Design the upper shell of a car remote key; it carries everything else. Datum: x = 0 at the nose, rear negative; y from the centreline; z from the key's back. In mm:

- Blade 8.2 x 2.2, mid-plane z = 8. Its root, 16.4 wide, ends at x = -7.5, with 1.8 holes at (-4.8, ±5) and a 4.6 gap between its legs. Hold it against 3 N m and 200 N.
- Cover: joint z = 2.8, 2 x 8 screw at x = -5.4, hooks 2.2 wide at (-40.2, ±11.3, 3.8).
- Buttons: Ø11 at (-15.7, 0), Ø8.9 at (-27.2, ±9), 4.7 x 15 at (-36.6, 0). Flanges and radio module stop at z = 12.5. Forks on the round ones, slotted 1.4, point to (-27.2, 0).
- Radio module: in plan, rounded corners at (-8.8, ±4.2), (-12, ±7.1), (-20.2, ±7.1), (-23.5, ±15.3), (-32.5, ±14.1) and (-40.4, ±6.8).
- Transponder 12 x 3 x 6 high, centre (-14.3, 11.2), base z = 3.8, its front outer upright edge bevelled 1.2.
- Split ring, 3 wire, 100 N.

300,000 a year.

The blade's joint decides the process: glass-filled PBT, injection moulded round the root. Plastic in front of the shoulders takes the pull, 200 / (2 x 4.1 x 2.2) = 11 MPa, and a solid block back to x = -8.6 takes the torque. Mould pins locate the blade by its two holes. The screw's 1.8 pilot lies between the legs, with 1.4 mm of plastic on each side.

The mould parts at z = 8, in the plane of blade and key loop, and the sides have 2° draft both ways. Only the two hook windows need slides. The side walls are about 1.5 mm.

The button openings are 0.22 mm clear all round, so the flanges catch under the roof. Ribs 1 mm wide run from the hub into the forks and stop the round buttons turning. Other ribs make the transponder's pocket.

The loop's bar is 2 mm deep and 4.4 mm high: 100 N over 11.6 mm, with fixed ends and after the edge radii, gives about 60 MPa. The melt knits there, so the loop needs a pull test.

CAD program (CadQuery, mm):

```python
"""Housing."""

import cadquery as cq
from math import radians, tan

BLADE_W, SHANK_L = 8.2, 39
BLADE_T, BLADE_Z = 2.2, 8
BLADE_EDGE_R = 0.25
ROOT, ROOT_R = [(-1.8, BLADE_W / 2), (-1.8, 6), (-4.2, 8.2), (-7.5, 8.2), (-7.5, 2.3), (-3, 2.3)], 0.8  # forked root
ROOT_HOLES, ROOT_HOLE_D = [(-4.8, 5), (-4.8, -5)], 1.8  # for the mould's pins, which also core the nose
HEAD_T = 14.5
SHOULDER_Z, CROWN_R, CROWN_X = 11, 500, -20
BELT = [(-0.1, 6.4, 4), (-14.1, 18.8, 9.5), (-41.9, 14.9, 3.2)], [0.1, 0.3, 0.25, 0.8]  # the head's widest line
FACE = [(-4.9, 6.5, 3), (-18.2, 16.3, 10), (-41, 13.3, 2.2)], [0.1, 0.15, 0.25, 0.9]  # inside the bevel
ROOF = [(-4.5, 5.8, 2), (-16.4, 16, 8), (-40.1, 13, 1.5)], [0.1, 0.2, 0.3, 0.8]
HEAD_W = 2 * BELT[0][1][1]
SHOULDER_R, EDGE_R, SIDE_DRAFT = 1.2, 0.4, 2
WALL, RIB, PLAY, DRAFT, INSIDE_R = 1.5, 1, 0.1, 0.6, 0.25
SEAM_Z = 2.8
COVE_Z = 10.3
ROOF_Z = 12.5
LOOP = [(-41.3, 12.2, 0.8), (-48.2, 9.1, 3.2)], [0, 0, 1.2]
LOOP_SLOT = [(-40, 7.3, 0.8), (-46.8, 5.8, 1.6)], [0, 0, 0.6]
LOOP_T, LOOP_EDGE_R = 4.4, 0.6
RING_R, RING_GROOVE, RING_RIM, RING_Z, RING_DEPTH = 9.2, 0.45, 0.4, 14.3, 0.75
LINK_R, LINK_TAPER, LINK_Z = 5.2, 6, 14.1
MOUTH_Z, MOUTH_ANGLE = 13.8, 30
NOSE_X, RIB_Z, SIDE_RIB_X, REAR_RIB_Y = -8.6, 4.4, -27, 4  # block round the root, ribs round the module
HOOK_X = -40.2
HOOK_Y = 11.3
HOOK_W = 2.2
SILL_Z, WINDOW_W, WINDOW_H = 3.8, HOOK_W + 4 * PLAY, 1.5
SCREW_X = -5.4
PILOT_D = 1.8
PILOT_DEPTH = 7.4
LOCK, UNLOCK, BOOT, PANIC = (-15.7, 0), (-27.2, 9), (-27.2, -9), (-36.6, 0)
LOCK_D, ROUND_D, PANIC_L, PANIC_W, CAP_GAP = 11, 8.9, 15, 4.7, 0.22
FLANGE = 0.7
KEY_HUB = (UNLOCK[0], 0)
KEY_Z = 10.5
MODULE = [(-8.8, 4.2, 2.5), (-12, 7.1, 2.5), (-20.2, 7.1, 1.2), (-23.5, 15.3, 3), (-32.5, 14.1, 3), (-40.4, 6.8, 2.5)], [0] * 7
CHIP_X, CHIP_Y, CHIP_Z, CHIP_L, CHIP_W, CHIP_H, CHIP_WEDGE = -14.3, 11.2, 3.8, 12, 3, 6, 1.2


def level(z):
    return cq.Workplane("XY", origin=(0, 0, z))


def outline(shape, inset=0):
    """A figure with bowed sides and round corners, symmetric about the blade's axis."""
    half, bows = shape
    ring, corners = half + [(x, -y, r) for x, y, r in half[::-1]], []
    for k, (x, y, r) in enumerate(ring):
        at = cq.Vector(x, y)
        come = (at - cq.Vector(*ring[k - 1][:2])).normalized()
        go = (cq.Vector(*ring[(k + 1) % len(ring)][:2]) - at).normalized()
        inward = cq.Vector(0, 0, 1).cross(come + go) * (1 / (1 + come.dot(go)))
        corners.append((at + inward * inset, r - inset if come.cross(go).z > 0 else r + inset))
    path = cq.Workplane("XY").moveTo(corners[-1][0].x, corners[-1][0].y)
    for (at, _), bow in zip(corners, bows + bows[-2:0:-1]):
        path = path.sagittaArc((at.x, at.y), -bow) if bow else path.lineTo(at.x, at.y)
    figure = cq.Face.makeFromWires(path.close().val())
    for at, r in corners:
        corner = min(figure.Vertices(), key=lambda v: (v.Center() - at).Length)
        figure = figure.fillet2D(r, [corner])
    return figure.outerWire()


def lofted(*sections):
    """A solid through sections given as (height, outline, inset)."""
    wires = [outline(shape, inset).moved(cq.Location(cq.Vector(0, 0, z))) for z, shape, inset in sections]
    return cq.Workplane(obj=cq.Solid.makeLoft(wires, True))


def drafted_ribs(sketch, z):
    """Ribs from height z to the top of the head, widening upward with sharp corners."""
    height = HEAD_T - z
    ribs = []
    for face in sketch.faces().vals():
        foot = face.outerWire()
        top = foot.offset2D(height * tan(radians(DRAFT)), "intersection")[0]
        wires = [foot.moved(cq.Location(cq.Vector(0, 0, z))), top.moved(cq.Location(cq.Vector(0, 0, HEAD_T)))]
        ribs.append(cq.Solid.makeLoft(wires, True))
    return cq.Workplane(obj=cq.Compound.makeCompound(ribs))


def lean(z):
    """How far the shell's side stands in from its widest line at height z."""
    return abs(z - BLADE_Z) * tan(radians(SIDE_DRAFT))


def openings(z):
    return (
        level(z)
        .pushPoints([LOCK]).circle(LOCK_D / 2 + CAP_GAP)
        .pushPoints([UNLOCK, BOOT]).circle(ROUND_D / 2 + CAP_GAP)
        .pushPoints([PANIC]).slot2D(PANIC_L + 2 * CAP_GAP, PANIC_W + 2 * CAP_GAP, 90)
    )


def chip_outline(grow=0):
    return (
        cq.Sketch()
        .rect(CHIP_L + 2 * grow, CHIP_W + 2 * grow)
        .vertices(">X and >Y")
        .chamfer(CHIP_WEDGE)
        .reset()
    )


def make_blade():
    half = [(SHANK_L, BLADE_W / 2), *ROOT]
    return (
        level(BLADE_Z - BLADE_T / 2)
        .polyline(half + [(x, -y) for x, y in half[::-1]])
        .close()
        .extrude(BLADE_T)
        .edges("|Z and (not >X)")
        .fillet(ROOT_R)
        .faces(">Z")
        .edges()
        .fillet(BLADE_EDGE_R)  # the die rolls this edge over
    )


def housing_room():
    return lofted((SEAM_Z, BELT, WALL), (COVE_Z, BELT, WALL + PLAY), (ROOF_Z, ROOF, 0))


def housing_inside():
    """The room for module and transponder, with its nose block, ribs and screw hole."""
    room = housing_room().faces(">Z").edges().fillet(2 * INSIDE_R)

    partition_y = CHIP_Y - CHIP_W / 2 - RIB - PLAY
    ribs = (
        cq.Sketch()
        .push([(SIDE_RIB_X, 0)])
        .rect(RIB, HEAD_W)
        .push([(PANIC[0], REAR_RIB_Y), (PANIC[0], -REAR_RIB_Y)])
        .rect(PANIC_L, RIB)
        .reset()
        .face(outline(MODULE, -2 * PLAY), mode="s")
        .rect(-2 * NOSE_X, HEAD_W)
        .push([(CHIP_X, partition_y + RIB / 2)])  # partition and ribs of the transponder's pocket
        .rect(CHIP_L, RIB)
        .push([(CHIP_X + RIB / 2, partition_y + CHIP_L / 2)])
        .rect(RIB, CHIP_L)
        .push([(CHIP_X - CHIP_L / 2, CHIP_Y + CHIP_L / 2)])
        .rect(2 * RIB, CHIP_L)
        .reset()
        .clean()
    )
    room = room.cut(drafted_ribs(ribs, RIB_Z))

    lock_end = LOCK[0] - LOCK_D / 2 - FLANGE
    key_ribs = (
        cq.Sketch()
        .push([KEY_HUB])
        .rect(RIB, 2 * (UNLOCK[1] - ROUND_D / 2 - FLANGE))
        .push([((KEY_HUB[0] + lock_end) / 2, 0)])
        .rect(lock_end - KEY_HUB[0], RIB)
        .reset()
        .clean()
    )
    room = room.cut(drafted_ribs(key_ribs, KEY_Z))

    room = room.union(
        cq.Workplane("XY", origin=(CHIP_X, CHIP_Y, CHIP_Z))
        .placeSketch(chip_outline(2 * PLAY))
        .extrude(CHIP_H, taper=DRAFT)
    )
    # the screw forms its thread between the legs of the root
    room = room.union(level(RIB_Z).pushPoints([(SCREW_X, 0)]).circle(PILOT_D / 2).extrude(PILOT_DEPTH, taper=DRAFT))

    # stepped holes through the root
    holes = level(RIB_Z).pushPoints(ROOT_HOLES)
    room = room.union(holes.circle(ROOT_HOLE_D / 2 + 2 * PLAY).extrude(BLADE_Z - BLADE_T / 2 - RIB_Z))
    holes = level(RIB_Z).pushPoints(ROOT_HOLES)
    room = room.union(holes.circle(ROOT_HOLE_D / 2).extrude(BLADE_Z + BLADE_T / 2 - RIB_Z))
    holes = level(BLADE_Z + BLADE_T / 2).pushPoints(ROOT_HOLES)
    return room.union(holes.circle(ROOT_HOLE_D / 2 - PLAY).extrude(2 * WALL, taper=SIDE_DRAFT))


def key_loop():
    heights = BLADE_Z - LOOP_T / 2, BLADE_Z, BLADE_Z + LOOP_T / 2
    return (
        lofted(*[(z, LOOP, lean(z)) for z in heights])
        .cut(lofted(*[(z, LOOP_SLOT, -lean(z)) for z in heights]))
        .faces("<Z or >Z")
        .edges()
        .fillet(LOOP_EDGE_R)
    )


def housing_moulding():
    housing = (
        lofted(*[(z, BELT, lean(z)) for z in (SEAM_Z, BLADE_Z, SHOULDER_Z)], (HEAD_T, FACE, 0))
        .intersect(cq.Workplane("XZ", origin=(CROWN_X, 0, HEAD_T - CROWN_R)).sphere(CROWN_R))
        .edges()
        .filter(lambda e: abs(e.Center().z - SHOULDER_Z) < PLAY)
        .fillet(SHOULDER_R)
        .faces("%SPHERE")
        .edges()
        .fillet(EDGE_R)
        .union(key_loop())
        .cut(housing_inside())
    )

    # recess from the unlock button to the ring
    link = cq.Vector(*LOCK) - cq.Vector(*UNLOCK)
    recess = (
        cq.Sketch()
        .circle(LINK_R)
        .push([(link.Length / 2, 0)])
        .trapezoid(2 * LINK_R - PLAY, link.Length, 90 - LINK_TAPER, angle=-90)
        .push([(link.Length, 0)])
        .circle(RING_R - RING_GROOVE / 2, mode="s")
        .reset()
        .clean()
    )
    link_plane = cq.Plane(origin=(*UNLOCK, LINK_Z), xDir=link, normal=(0, 0, 1))
    housing = housing.cut(cq.Workplane(link_plane).placeSketch(recess).extrude(RIB))

    # dished ring with its rim and groove
    rim, low = RING_R - RING_GROOVE, RING_Z - RING_DEPTH
    housing = housing.cut(
        cq.Workplane("XZ", origin=(*LOCK, 0))
        .polyline([(0, low), (LOCK_D / 2, low), (rim - RING_RIM, RING_Z), (rim, RING_Z), (rim + PLAY, RING_Z - RING_GROOVE),
                   (RING_R - PLAY, RING_Z - RING_GROOVE), (RING_R + PLAY, HEAD_T + PLAY), (0, HEAD_T + PLAY)])
        .close()
        .revolve(360, (0, 0, 0), (0, 1, 0))
    )

    housing = housing.cut(openings(ROOF_Z).extrude(MOUTH_Z - ROOF_Z))
    housing = housing.cut(openings(MOUTH_Z).extrude(HEAD_T - MOUTH_Z, taper=-MOUTH_ANGLE))

    # windows for the hooks
    return housing.cut(
        level(SILL_Z)
        .pushPoints([(HOOK_X - WALL, HOOK_Y), (HOOK_X - WALL, -HOOK_Y)])
        .rect(2 * WALL, WINDOW_W)
        .extrude(WINDOW_H)
    )


result = housing_moulding().cut(make_blade())
```
